Between a robot's front wheel and each side of its fork sits a small ring that passes the axle nut's clamping force to the wheel bearing. Distances are from the wheel's middle.

- Axle: 8 mm, does not turn.
- Bearing 608: its outer face is at 34 mm. The inner ring's face ends at about 12.5 mm diameter; the outer ring begins at 13 mm and turns with the wheel.
- The hub's end face, 27 mm across, also lies at 34 mm and turns.
- The fork's plate has its inner face at 40.8 mm, with a slot 8.2 mm wide that is open downwards.
- The M8 nut is tightened to 15 N m.
- Two for the year's one robot.

One end must be small and the other large. Against the bearing the ring has a nose 12 mm across, which touches the inner ring alone. The nose is 1.5 mm long, so the wider body keeps that distance from the turning hub. At the fork the ring is 18 mm across and bridges the 8.2 mm slot with nearly 5 mm of metal on each side. The length of 6.8 mm fills the gap between them, and the 8.1 mm bore slides over the axle.

The nose sets the material. The nut pulls about 15 / (0.2 x 0.008) = 9.4 kN, and inside its chamfers the nose has 43 mm², so it sees 220 MPa. Soft aluminium would creep there; C45 holds it. Nose, outside and bore are turned in one chucking, so they run true to each other.

CAD program (build123d, mm):

```python
"""Axle spacer. Its nose, on z = 0, meets the bearing; its wide end bridges the dropout's slot."""

from build123d import *

PLATE = 6.35
HUB_HALF = 34
SLEEVE_CHAMFER = 0.3
LEG_AT = 44
AXLE_D = 8
FORK_INNER = LEG_AT - PLATE / 2
AXLE_SPACER = (18, AXLE_D + 0.1, FORK_INNER - HUB_HALF)  # outside, bore, length
SPACER_NOSE_D, SPACER_NOSE = 12, 1.5  # it bears on the inner ring alone


def outline(points, radius=0, plane=Plane.XY):
    with BuildSketch(plane) as sketch:
        Polygon(*points, align=None)
        if radius:
            fillet(sketch.vertices(), radius)
    return sketch.sketch


def half_section(*points):
    """A turned piece's outline as (radius, z)."""
    return outline(points, plane=Plane.XZ)


(outside, bore, length), nose, c = AXLE_SPACER, SPACER_NOSE_D / 2, SLEEVE_CHAMFER
r, b = outside / 2, bore / 2
with BuildPart() as spacer:
    revolve(half_section((b + c, 0), (nose - c, 0), (nose, c), (nose, SPACER_NOSE), (r - c, SPACER_NOSE), (r, SPACER_NOSE + c), (r, length - c), (r - c, length), (b, length), (b, c)), Axis.Z)

result = spacer.part
```
